On the turning ring of a toy robot arm, two upright axles each need a crown that looks like a piece of exposed metal gearing. The axle is cross-shaped, 4.75 mm across with 1.8 mm ribs, and stands 4.0 mm above the 7.4 mm round bush on which the crown rests. Nothing meshes with it and it carries no load beyond handling, but it sweeps past fixed pipework as the ring turns, so it must keep within 15 mm of the axle's centre. Yearly need: 40,000.

Because nothing meshes, the teeth only have to look right and leave the mould. That allows ABS, which takes silver paint far better than the acetal a working gear would want.

The disc is 3.8 mm thick, so it ends 0.2 mm below the axle's tip. Twenty teeth of module 1 make it 21.6 mm across, well inside the 15 mm radius. From a straight heel 1.3 mm high the teeth slope inward at about 43 degrees and run out just below the top face, so the profile reads as a bevel gear from above.

The tool parts at the heel, the widest place, and nothing is undercut on either side. The cross hole grips the ribs' tips at 4.72 mm over its middle 2 mm and opens towards both faces. The disc is solid, which costs some cooling time.

The model, in build123d:

```python
"""Silver bevel 20: the crown, with Z up along the axle. z = 0 is halfway up the disc; its underside, at z = -1.9, rests on the bush."""

import math
from collections import namedtuple
from functools import cache
from build123d import *

M = 8  # one module: the hole pitch
THIN_T = 3.8
HOLE_D, SINK_D, SINK_FLOOR = 4.9, 6.2, 3.1  # pin hole, its counterbore, and the counterbore's floor from the middle
CROSS_D, CROSS_RIB = 4.72, 1.82  # cross hole: the flanks slide and drive; the tips grip on a short land, about 10 N
CROSS_LAND, CROSS_MOUTH = 1, 4.85  # half of that land, and the size that the tips open to
DRAFT = 0.6
STRUT_BEND = math.degrees(math.atan2(4, 3))  # the 3-4-5 bend
JAW_KNEE = 3 * math.sqrt(0.5)  # modules that the jaw beam's slanted part covers each way
PRESSURE_ANGLE, BACKLASH, FACE, ROOT_ROUND = 20, 0.14, 3.8, 0.3
Teeth = namedtuple("Teeth", "count tip root shift lead face", defaults=(0, 0, FACE))  # radii; lead: degrees from the cross hole to the first tooth
T20 = Teeth(20, 11, 8.75)
LONG_WORM = 5
BEVEL_HEEL = -0.6
RING_R = 80
RING_HOLES = 6
TABLE_LIFT = 1  # the turntable is this much over two modules high, so that the ring clears the base when it tilts in its play
PLACARD_LUG = (-12, -7.4)
LOUVRE_LUGS = (1.5, 3.5)
HUB_PINS = 2.5
X, Y, Z = Vector(1, 0, 0), Vector(0, 1, 0), Vector(0, 0, 1)
Port = namedtuple("Port", "kind at axis length", defaults=(Z, 1))


def row(count, start=(0, 0, 0), step=X):
    return [Vector(start) + step * k for k in range(count)]


def holes(points, axis=Z, kind="hole", length=1):
    return [Port(kind, Vector(p), axis, length) for p in points]


def bent_ports(points):
    return holes(points[1:-1]) + holes([points[0], points[-1]], kind="cross")


def frame_ports(long, wide):
    """Along the sides, holes through the face and through the side take turns; a short end has three through its side."""
    a, b = long // 2, wide // 2
    ports = []
    for s in (1, -1):
        ports += holes([(x, s * b, 0) for x in range(-a, a + 1, 2)])
        ports += holes([(x, s * b, 0) for x in range(1 - a, a, 2)], Y * s, "side hole")
        ports += holes([(s * a, y, 0) for y in range(1 - b, b, 1 if wide == 5 else 2)], X * s, "side hole")
        ports += holes([(s * a, y, 0) for y in range(2 - b, b, 2) if wide > 5])
    return ports


def panel_sockets(end):
    return holes([(end, 0, 0), (end, -2, 1)], X * math.copysign(1, end), "socket")


def ring_point(angle):
    return X.rotate(Axis.Z, angle) * (RING_R / M)


STRUT_WAY = X.rotate(Axis.Z, STRUT_BEND)
STRUT_HOLES = row(4, (-3, 0, 0)) + row(5, STRUT_WAY, STRUT_WAY)
JAW_HOLES = row(7) + row(3, (6 + JAW_KNEE, JAW_KNEE, 0), Y)
CROSS = [Port("cross", Vector())]
HALF_CROSS = [Port("cross", Vector(), Z, 0.5)]
EYE = [Port("hole", Vector())]
AROUND = [X, Y, -X, -Y]
PORTS = {
    **{f"beam {n}": holes(row(n)) for n in (2, 3, 5, 7, 9, 11, 13, 15)},
    **{f"two-way beam {n}": holes(row(n)[::2]) + holes(row(n)[1::2], Y) for n in (3, 5, 7, 9, 11, 13, 15)},
    **{f"axle {n}": [Port("axle", Vector(), Z, n)] for n in range(2, 12)},
    "stiff axle 7": [Port("axle", Vector(), Z, 7)],
    **{f"gear {n}": CROSS for n in (11, 12, 16, 18, 20, 24)},
    "gear 40": CROSS + holes(AROUND),
    "thin beam 2": holes(row(2), kind="cross", length=0.5),
    "thin beam 5": holes(row(5), length=0.5),
    "angle beam": holes(row(5) + row(2, Y, Y)),
    "short angle beam": holes(row(3) + [Y]),
    "hanger beam": holes(row(4) + [Y]),
    "toe beam": holes(row(6) + [Y]),
    "stop beam": holes(row(16, X * 2, -X)),
    "step beam": holes(row(5) + row(2, Y, Y) + row(2, (-1, 2, 0), -X)),
    "strut": bent_ports(STRUT_HOLES),
    "jaw beam": bent_ports(JAW_HOLES),
    "frame 5x7": frame_ports(7, 5),
    "frame 7x11": frame_ports(11, 7),
    "H frame": holes([(x, 0, 0) for x in (-2, -1, 1, 2)]) + [Port("bearing hole", Vector())] + [Port("side hole", Vector(2 * s, y, 0), X * s) for s in (1, -1) for y in (1, -1)],
    "cross block": EYE + [Port("cross", X, Y)],
    "end connector": EYE + [Port("socket", X, X)],
    "line connector": EYE + [Port("socket", w, w) for w in (X, -X)],
    "corner connector": EYE + [Port("socket", w, w) for w in (X, Y)],
    "stub eye": EYE + [Port("axle", X, X)],
    "long stub eye": CROSS + [Port("axle", X * 1.5, X, 2)],
    "axle eye": EYE + [Port("axle", w, w) for w in (X, -X)],
    "joiner 2": [Port("cross", Vector(), Z, 2)],
    "joiner 3": [Port("cross", Vector(), Z, 3)],
    "pipe elbow": [Port("socket", w, w) for w in (X, Y)],
    "bush": CROSS, "half bush": HALF_CROSS, "tube": EYE,
    "pin": [Port("pin", Vector(), Z, 2)],
    "long pin": [Port("pin", Z / 2, Z, 3)],
    "axle pin": [Port("pin", -Z / 2), Port("axle", Z / 2)],
    "worm": [Port("cross", Vector(), Z, 2)],
    "long worm": [Port("cross", Vector(), Z, LONG_WORM)],
    "worm wheel": CROSS, "bevel 12": HALF_CROSS, "bevel 20": HALF_CROSS, "six-hole wheel": HALF_CROSS,
    "ring quarter": holes([(7, 7, 0)] + [ring_point(45 + s * k * RING_HOLES) for s in (1, -1) for k in range(1, 7)])
    + holes([ring_point(0) - Z / 4, ring_point(90) + Z / 4], kind="cross", length=0.5),
    "turntable ring": [Port("side hole", Vector(2 * s, y, -1), X * s) for s in (1, -1) for y in (-1, 0, 1)],
    "turntable top": [Port("side hole", Vector(2 * s, y, 1 + TABLE_LIFT / M), X * s) for s in (1, -1) for y in (-1, 0, 1)],
    "curved panel 7": holes([(2, 0, 0), (-2, 0, 0)]) + panel_sockets(3) + panel_sockets(-3),
    "curved panel 11": holes([(x, -2, 1) for x in (-3, -1, 1, 3)] + [(x, 0, 0) for x in (-4, -3, -2, 2, 3, 4)]) + panel_sockets(5) + panel_sockets(-5),
    "left fairing": holes([(1.5, 0, 0)]) + holes([(0.5, 0, 0), (0.5, -2, 1)], -X, "socket") + holes([(3.5, -2, 1)], -Y, "side hole"),
    "right fairing": holes([(-1.5, 0, 0)]) + holes([(-0.5, 0, 0), (-0.5, -2, 1)], X, "socket") + holes([(-3.5, -2, 1)], -Y, "side hole"),
    "edge cap": CROSS, "side cap": CROSS,
    "flat panel": holes([(x, y, 0) for x in (-2.5, 1.5) for y in (1, -1)]) + [Port("side hole", Vector(x, s, 0), Y * s) for x in (-1.5, 2.5) for s in (1, -1)]
    + [Port("side hole", Vector(2.5, 0, 0), X)],
    "louvre": [Port("side hole", Vector(2 * s, y, 0), X * s) for s in (1, -1) for y in LOUVRE_LUGS],
    "arch": holes([(0, 0, 0), (4, 0, 0)]),
    "top cover": holes([(2, 1, -0.5), (2, -1, -0.5)], kind="peg"),
    "nose tile": holes([(1, 0, -0.5), (-1, 0, -0.5)], kind="peg"),
    "grille tile": holes([-Z / 2], kind="peg"), "oval tile": holes([-Z / 2], kind="peg"),
    "deck plate": holes([(-2.5, 2, -0.5), (-0.5, -2, -0.5), (1.5, 2, -0.5)], kind="peg"),
    "placard tile": [Port("cross", Vector(0, *PLACARD_LUG) / M, X)],
    "motor nose": holes([X - Z / 2, -X - Z / 2]) + holes([Y - Z / 2, -Y - Z / 2], kind="side hole"),
    "motor socket": [Port("socket", -Z / 2)],
    "hub tray": [Port("side hole", Vector(x, 2 * s, -1), Y * s) for x in (HUB_PINS, -HUB_PINS) for s in (1, -1)],
    "hub lid": holes([(1.5, 0, 2), (-0.5, 0, 2)], kind="peg"),
}


def lean(depth):
    return depth * math.tan(math.radians(DRAFT))


def turned(profile):
    """A body of revolution about Z from its (radius, z) profile."""
    with BuildPart() as body:
        with BuildSketch(Plane.XZ):
            Polygon(*profile, align=None)
        revolve(axis=Axis.Z)
    return body.part


def mirrored(half):
    """A profile that is the same below z = 0 as above, from the axis round to the axis."""
    return [(0, -half[-1][1]), *[(r, -z) for r, z in reversed(half) if z], *half, (0, half[-1][1])]


@cache
def cross_section(across, rib):
    with BuildSketch() as section:
        Rectangle(M, rib)
        Rectangle(rib, M)
        Circle(across / 2, mode=Mode.INTERSECT)
    return section.sketch


@cache
def cutter(kind, length, drafted=False):
    """The room that a port takes out of an element, about Z."""
    r, sink, half = HOLE_D / 2, SINK_D / 2, length * M / 2
    if kind == "hole" and length < 1:
        return turned(mirrored([(r, 0), (r, half - 0.4), (r + 0.4, half)]))
    if kind == "hole":
        return turned(mirrored([(r, 0), (r + lean(SINK_FLOOR), SINK_FLOOR), (sink, SINK_FLOOR), (sink + lean(1), half)]))
    if kind == "side hole":
        deep, mouth = (r - lean(SINK_FLOOR), r + lean(half)) if drafted else (r, r + lean(SINK_FLOOR))
        return turned([(0, -half), (deep, -half), (mouth, SINK_FLOOR), (sink, SINK_FLOOR), (sink, half), (0, half)])
    if kind == "bearing hole":
        return turned(mirrored([(r, 0), (r + lean(half), half)]))
    grip, mouth = CROSS_D / 2, CROSS_MOUTH / 2
    land = {2: 2 * CROSS_LAND, 3: M / 2 + 2 * CROSS_LAND}.get(length, CROSS_LAND)  # a joiner's reaches the ends of two axles
    tips = [(0, -half), (grip, -half), (grip, 2.5 * CROSS_LAND - half), (mouth, half), (0, half)] if kind == "socket" else mirrored([(grip, land), (mouth, half)])
    with BuildPart() as room:
        if drafted and kind == "cross" and length == 1:  # the draft opens it from its waist
            extrude(cross_section(CROSS_D, CROSS_RIB), amount=half, both=True, taper=-DRAFT)
        else:
            extrude(cross_section(M, CROSS_RIB), amount=half, both=True)
            add(Rot(0, 0, 45) * turned(tips), mode=Mode.INTERSECT)
    return room.part


def seat(port):
    """The place of a port's middle, with Z along it and the cross square to the element."""
    return Plane(port.at * M, x_dir=Z if abs(port.axis.Z) < 0.5 else X, z_dir=port.axis).location


def cutters(shape, drafted=False):
    return [seat(p) * cutter(p.kind, p.length, drafted) for p in PORTS[shape] if p.kind not in ("pin", "axle", "peg")]


@cache
def gear_outline(teeth):
    """Involute teeth; each flank is the arc through three of its points, and runs on radially below the base circle into a round root."""
    pitch, angle = teeth.count / 2, math.radians(PRESSURE_ANGLE)
    base = pitch * math.cos(angle)
    thickness = math.pi / 2 + 2 * teeth.shift * math.tan(angle) - BACKLASH

    def involute(a):
        return math.tan(a) - a

    def point(r, k, side):
        half = thickness / (2 * pitch) + involute(angle) - involute(math.acos(min(base / r, 1)))
        a = math.radians(teeth.lead) + 2 * math.pi * k / teeth.count + side * half
        return r * math.cos(a), r * math.sin(a)

    foot = teeth.root + ROOT_ROUND
    low = max(base, foot)
    flank = [low, (low + teeth.tip) / 2, teeth.tip]
    with BuildSketch() as outline:
        with BuildLine():
            for k in range(teeth.count):
                ThreePointArc(*[point(r, k, -1) for r in flank])
                Line(point(teeth.tip, k, -1), point(teeth.tip, k, 1))
                ThreePointArc(*[point(r, k, 1) for r in reversed(flank)])
                ThreePointArc(point(foot, k, 1), point(teeth.root, k + 0.5, 0), point(foot, k + 1, -1))
                if low > foot:
                    Line(point(low, k, 1), point(foot, k, 1))
                    Line(point(foot, k + 1, -1), point(low, k + 1, -1))
        make_face()
    return outline.sketch


shape = "bevel 20"
teeth = T20

half = THIN_T / 2
with BuildPart() as part:
    extrude(gear_outline(teeth), amount=half, both=True)
    add(turned([(0, -half), (teeth.tip - 0.2, -half), (teeth.tip - 0.2, BEVEL_HEEL), (teeth.root - 0.3, half), (0, half)]), mode=Mode.INTERSECT)
    add(cutters(shape), mode=Mode.SUBTRACT)

result = part.part
```
